- The floor of a towing robot's chassis: battery and power units stand on it, the running gear hangs below.
- Datum: the bogies' pivot line (forward positive) and the centre plane, in mm. Underside 160 above the floor.
- Fits between side walls 536 apart, from a bulkhead at −168 to a bowed hood of inner radius 515.6 centred at −104.
- Two pivot hangers at 167.6 either side: M8 at 13 and 53, a 6 mm dowel at 33. Each carries about 350 N at rest.
- Rubber stops with M6 studs at ±130, 200 either side.
- Tyres 200 in diameter, axle at −60 and 100 up, inner faces 240 from the middle; they rock 3 degrees.
- Front scanner below: four M5 on a 70 square at 305.
- Two lift springs, 24 across with their washers, pass at −136, 36 either side.
- Battery: 14 kg, centred at 17. Its straps take M6 at −50 and 90, 171 either side.
- Power units, each on four M4 screws from below: fuse box, holes 46 × 126 apart, at 197; drivers, 106 × 56, at 250, 190 either side; contactors, 46 × 32, at 275, 108 either side; charge relay, 20 × 26, at 348, 100 to the left. A resistor takes M3 at 314, 30 to the right, and at 296, 50 to the right.
- Camera stand: M6 at 372, 40 either side.
- Cables: grommets at 205, 115 either side; clips on M4 at −70 and 90, 199.5 either side, at 80, 130.5 either side, and at 320.5, 140 to the left.
- 60 needed yearly.

Almost everything here is a hole in a flat plate, so the deck is laser-cut S235 with no bends, welded in and coated. At 5 mm it gives an M6 stud five turns of thread, and the stops and battery straps need no nuts.

The tyres rise through it. At the underside a tyre is 160 mm long, so the openings are 184 mm, 12 mm clear at each end when level, and start 8 mm inboard of the tyre.

The dowel holes are drilled in a jig, because they square the axle to the chassis. Tabs at 100 and 280 mm pass through the side walls and locate the plate for welding. The front edge follows the hood at a radius of 508 mm, 7.6 mm inside it.

Holes of 36 mm let the lift's springs through with 6 mm all round. A window under the battery takes out 1.3 kg, and two 50 mm holes take cable grommets.

The model, in build123d:

```python
"""Deck. x runs forward from the pivot line, y to the left from the centre plane, z up from the deck's underside."""

import math
from collections import namedtuple
from build123d import *

SIDES = (1, -1)  # left, right
DISC_X = -60
HOOD_FRONT = 416
HOOD_BOW = 520
BOW_X = HOOD_FRONT - HOOD_BOW
PLATE = 10
THIN = 4
WALL_Y = 268
WALL_T = 3
WALL_OUT = WALL_Y + WALL_T
DECK_Z, DECK_T, DECK_BOW, DECK_TABS = 160, 5, 508, (100, 280)
DECK_TOP = DECK_Z + DECK_T
DECK_WINDOW = (-70, 110, -95, 95)  # under the battery's tray
NOTCH_L, NOTCH_Y = 184, 232  # wheel openings
BULK_X = -172
TAB_L = 30
GROMMET_HOLE = 50
DECK_WAYS = [(205, s * 115) for s in SIDES]
ARM_LEADS = [(6, -284), (3, -262), (5, -306)]  # diameter and x of three leads; the deck needs only the second one's diameter, for the clip under its front
ACTUATOR_LEAD, SENSOR_LEAD, JAW_LEAD = (d for d, _ in ARM_LEADS)
P_CLIP_ARM = 8
HARNESS_D, LANE_Y, LANE_X, MOTOR_CLIP_X = 15, 215, (-70, 90), 80  # clips on the deck for the leads to the rear panel, and under it for the motors'
EDGE_CLIP = (330, 140)  # under the deck
AXLE_X = DISC_X
PIVOT_X = 0
ARM_Y = 195
ARM_MID = ARM_Y + PLATE / 2
BUMP_ARM = 130
BUMPS = [(PIVOT_X + k * BUMP_ARM, s * ARM_MID) for s in SIDES for k in (1, -1)]
BOSS_Y = (181, 225)
BUSH_20 = (20, 26, 15, 32, 3)
END_PLAY = 0.4
HANGER_T = 20
HANGER_SCREWS = 40
HANGER_AHEAD = 33
DOWEL_HOLE = 6.1
HANGER_Y = BOSS_Y[0] - BUSH_20[4] - END_PLAY - HANGER_T / 2
SCREW_X = -136
FLOAT_Y = 36
FLOAT_HOLE = 36
FLOAT_AT = [(SCREW_X, s * FLOAT_Y) for s in SIDES]
Unit = namedtuple("Unit", "at size sockets")
STRAP_X = (-50, 90)
STRAP_Y = 171
STRAP_SCREWS = [(x, s * STRAP_Y) for x in STRAP_X for s in SIDES]
FUSE_BOX = Unit((197, 0, DECK_TOP), (70, 150, 45), [(x, y) for x in (-14, 14) for y in range(-60, 61, 24)])
DRIVERS = [Unit((250, s * 190, DECK_TOP), (130, 80, 36), [(x, 0) for x in range(-54, 55, 18)]) for s in SIDES]
CONTACTORS = [Unit((275, s * 108, DECK_TOP), (70, 56, 60), [(-20, 0), (0, 0), (20, 0)]) for s in SIDES]
CHARGE_RELAY = Unit((348, 100, DECK_TOP), (44, 50, 44), [(0, y) for y in (-16, 0, 16)])
RESISTOR_AT = (305, -40)
RESISTOR_HOLES = [(9, 10), (-9, -10)]
UNIT_INSET = 12
SCANNER_X = 305
SCANNER_HOLES = 70
STAND_SCREWS = [(372, s * 40) for s in SIDES]
Thread = namedtuple("Thread", "pitch clear cap button dome key")
M = {3: Thread(0.5, 3.4, 5.5, 5.7, 1.65, 2.5), 4: Thread(0.7, 4.5, 7, 7.6, 2.2, 3), 5: Thread(0.8, 5.5, 8.5, 9.5, 2.75, 4), 6: Thread(1, 6.6, 10, 10.5, 3.3, 5), 8: Thread(1.25, 9, 13, 14, 4.4, 6),
     10: Thread(1.5, 11, 16, 17.5, 5.5, 8)}
CUT = Mode.SUBTRACT


def grid(dx, dy, about=(0, 0)):
    return [(about[0] + i * dx / 2, about[1] + j * dy / 2) for i in SIDES for j in SIDES]


def unit_holes(unit):
    return grid(unit.size[0] - 2 * UNIT_INSET, unit.size[1] - 2 * UNIT_INSET, unit.at)


def patch(x0, x1, y0, y1, radius=0, mode=Mode.ADD):
    """A rectangle in the open sketch."""
    with Locations(((x0 + x1) / 2, (y0 + y1) / 2)):
        if radius:
            RectangleRounded(abs(x1 - x0), abs(y1 - y0), radius, mode=mode)
        else:
            Rectangle(abs(x1 - x0), abs(y1 - y0), mode=mode)


def holes(d, places):
    """Round holes in the open sketch."""
    with Locations(*places):
        Circle(d / 2, mode=CUT)


SCANNER_SCREWS = grid(SCANNER_HOLES, SCANNER_HOLES, (SCANNER_X, 0))
HANGER_HOLES = [(PIVOT_X + HANGER_AHEAD + k * HANGER_SCREWS / 2, s * HANGER_Y) for s in SIDES for k in SIDES]
DOWELS = [(PIVOT_X + HANGER_AHEAD, s * HANGER_Y) for s in SIDES]
RESISTOR_SCREWS = [(RESISTOR_AT[0] + x, RESISTOR_AT[1] + y) for x, y in RESISTOR_HOLES]
LANE_CLIPS, MOTOR_CLIPS = [(x, s * LANE_Y) for s in SIDES for x in LANE_X], [(MOTOR_CLIP_X, y) for _, y in DECK_WAYS]
LANE_SCREWS, MOTOR_CLIP_SCREWS = ([(x, y + k * math.copysign(HARNESS_D / 2 + P_CLIP_ARM, y)) for x, y in clips] for clips, k in ((LANE_CLIPS, -1), (MOTOR_CLIPS, 1)))
EDGE_CLIP_SCREW = (EDGE_CLIP[0] - SENSOR_LEAD / 2 - P_CLIP_ARM, EDGE_CLIP[1])
DECK_UNIT_SCREWS = [p for unit in (FUSE_BOX, *DRIVERS, *CONTACTORS, CHARGE_RELAY) for p in unit_holes(unit)]

with BuildPart() as deck:
    with BuildSketch():
        patch(BULK_X + THIN, HOOD_FRONT, -WALL_Y, WALL_Y)
        with Locations((BOW_X, 0)):
            Circle(DECK_BOW, mode=Mode.INTERSECT)
        with Locations(*[(x, 0) for x in DECK_TABS]):
            Rectangle(TAB_L, 2 * WALL_OUT)
        for s in SIDES:
            patch(AXLE_X - NOTCH_L / 2, AXLE_X + NOTCH_L / 2, s * NOTCH_Y, s * 2 * WALL_Y, 8, CUT)
        patch(*DECK_WINDOW, 20, CUT)
        holes(GROMMET_HOLE, DECK_WAYS)
        holes(FLOAT_HOLE, FLOAT_AT)
        holes(DOWEL_HOLE, DOWELS)
        holes(M[8].clear, HANGER_HOLES)
        holes(M[5].clear, SCANNER_SCREWS + DECK_UNIT_SCREWS)
        holes(6, BUMPS + STRAP_SCREWS + STAND_SCREWS)
        holes(4, LANE_SCREWS + MOTOR_CLIP_SCREWS + [EDGE_CLIP_SCREW])
        holes(3, RESISTOR_SCREWS)
    extrude(amount=DECK_T)

result = deck.part
```
